- Closes the plain end of a slide module and holds up that end of its cover. It is the last piece fitted.
- Measured from the centre line and the machine plate (z = 0):
  - channel end: 136 wide, z 2.5 at its outer corners to 51, with M4 threads 11 deep at y ±62.5, z 7.5 and 45.5;
  - cover end, 0.4 back from the channel's: 107 wide, crown at z 72, edges at z 65, with two 4.1 mm holes, 8 deep, at y ±40, z 63.
- The cover is already lying in place, so the plate can approach only along the travel.
- Load: half the cover's weight, about 5 N, and a hand leaning on it.
- The tool sweeps past at z 75. Nothing should catch a sleeve on the outer face.
- The module holds a 200 V motor. The channel is earthed and its M4 threads are left bare; the plate must be bonded to it.
- 600 a year, used in dry halls.

This is a flat piece with a profiled edge and a few accurate holes, so it is milled from 6061-T6 plate and anodised.

The outline follows the channel to z 51 and the cover above it, with 2 mm radii in the inner shoulders. It therefore closes both without an edge standing out.

Four M4 screws hold it, countersunk to keep the outer face smooth. They also bond it to the earthed channel, so the countersinks are masked during anodising and stay bare: the oxide would insulate the plate. The plate is 7 mm thick. A 16 mm screw then has 9 mm in the channel's thread, which is 11 deep.

The cover needs no screws here. Two blind 3.98 mm holes, 5 mm deep, grip 4 × 12 mm dowels. The remaining 7 mm crosses the 0.4 mm gap and goes 6.6 mm into the cover's 8 mm holes as the plate slides on, so the pins never bottom, and the outer face stays unbroken above the channel.

The model, in CadQuery:

```python
"""Near plate."""

from math import radians, tan
import cadquery as cq

CLEARANCE = {2: 2.4, 3: 3.4, 4: 4.5, 5: 5.5, 6: 6.6}
COUNTERSINK = 9  # ISO 10642 M4
PRESS_D = 3.98
WIDTH = 136
WALL_Z = 51
WALL_R = 2
SKIRT_Z, SKIRT_R = 2.5, 4
END_SCREW_Y = 62.5
END_SCREW_Z = (7.5, 45.5)
COVER_W = 107
CROWN_Z = 72
ARCH_Y, ARCH_Z, ARCH_STEP = 37.2, 69.5, 0.5
EAVE_SLOPE = 13
EAVE_R = 1
PORT_Y = 40
PORT_Z = 63
PIN_IN_PLATE = 5
PLATE_T, SHOULDER_R = 7, 2
SIDE_Y = WIDTH / 2
EAVE_Y = COVER_W / 2
EAVE_Z = ARCH_Z - ARCH_STEP - (EAVE_Y - ARCH_Y - ARCH_STEP) * tan(radians(EAVE_SLOPE))
END_SCREWS = [(side * END_SCREW_Y, z) for z in END_SCREW_Z for side in (1, -1)]
PORTS = [(PORT_Y, PORT_Z), (-PORT_Y, PORT_Z)]


def mirrored(half):
    return [(-y, z) for y, z in reversed(half)]


def corners(y, z):
    """Selects the edges through the plate's thickness at (y, z) and (-y, z)."""
    nearest = cq.selectors.NearestToPointSelector
    return nearest((-PLATE_T / 2, y, z)) + nearest((-PLATE_T / 2, -y, z))


# one side of the outline, from the skirt up to the arch
half = [
    (SIDE_Y, SKIRT_Z),
    (SIDE_Y, WALL_Z),
    (EAVE_Y, WALL_Z),
    (EAVE_Y, EAVE_Z),
    (ARCH_Y + ARCH_STEP, ARCH_Z - ARCH_STEP),
]

plate = (
    cq.Workplane("YZ")
    .moveTo(ARCH_Y, ARCH_Z)
    .threePointArc((0, CROWN_Z), (-ARCH_Y, ARCH_Z))
    .polyline(mirrored(half) + half, includeCurrent=True)
    .close()
    .extrude(-PLATE_T)
)
plate = plate.edges(corners(EAVE_Y, EAVE_Z)).fillet(EAVE_R)
plate = plate.edges(corners(EAVE_Y, WALL_Z)).fillet(SHOULDER_R)
plate = plate.edges(corners(SIDE_Y, WALL_Z)).fillet(WALL_R)
plate = plate.edges(corners(SIDE_Y, SKIRT_Z)).fillet(SKIRT_R)

plate = (
    plate.faces("<X")
    .workplane(origin=(0, 0, 0))
    .pushPoints(END_SCREWS)
    .cskHole(CLEARANCE[4], COUNTERSINK, 90)
)
plate = (
    plate.faces(">X")
    .workplane(origin=(0, 0, 0))
    .pushPoints(PORTS)
    .hole(PRESS_D, PIN_IN_PLATE)  # cover pins
)

result = plate
```
